Each driven wheel of a small indoor robot turns on a 12 mm axle in two ball bearings, 12 × 28 × 8 mm, whose inner rings measure 17.1 mm outside. The housing holds the outer rings against a land 14 mm long, with a 24 mm bore. This part sits on the axle between the inner rings and turns with them, while an M5 screw in the axle's end clamps the whole stack with up to 5 kN. The bearings must run free after the screw is tight. Forty are needed a year.

The length decides whether the bearings live. The outer rings stand 14 mm apart, and the spacer is 0.025 mm longer, 14.025 mm. If it were shorter than the land, the end screw would squeeze the inner rings together and load the balls. A length of just 14 mm would have nothing in hand: 5 kN on the 72 mm² section shortens the spacer by 0.014 mm, and it could be turned short as well. So I hold its length to 0.015 to 0.035 mm more than the housing's measured land, which is 14.015 to 14.035 mm on a land of 14.00 mm. Under the full 5 kN it then still stands 0.001 to 0.021 mm over the land, which the bearings' end play takes up.

I turn it from 6061-T6 bar. The 12.2 mm bore slides over the axle without locating on it. The outside is 15.5 mm, below the inner ring's 17.1 mm, so it cannot rub on a seal or an outer ring.

Chamfers of 0.3 mm clear burrs and leave about 46 mm² of end face. At 5 kN that is 109 MPa, well under the alloy's yield.

CAD program (CadQuery, mm):

```python
"""Bearing spacer."""

import cadquery as cq

LAND_L = 14  # the housing's land between the outer rings, as measured
SPACER_L = LAND_L + 0.025  # held to 0.010 either way, so that it stays longer than the land under the end screw's 5 kN
SPACER_D = 15.5

bore = 12.2
outside = SPACER_D
length = SPACER_L
edge = 0.3

result = (
    cq.Workplane("XY")
    .circle(outside / 2)
    .circle(bore / 2)
    .extrude(length)
    .faces("<Z or >Z")
    .edges()
    .chamfer(edge)
)
```
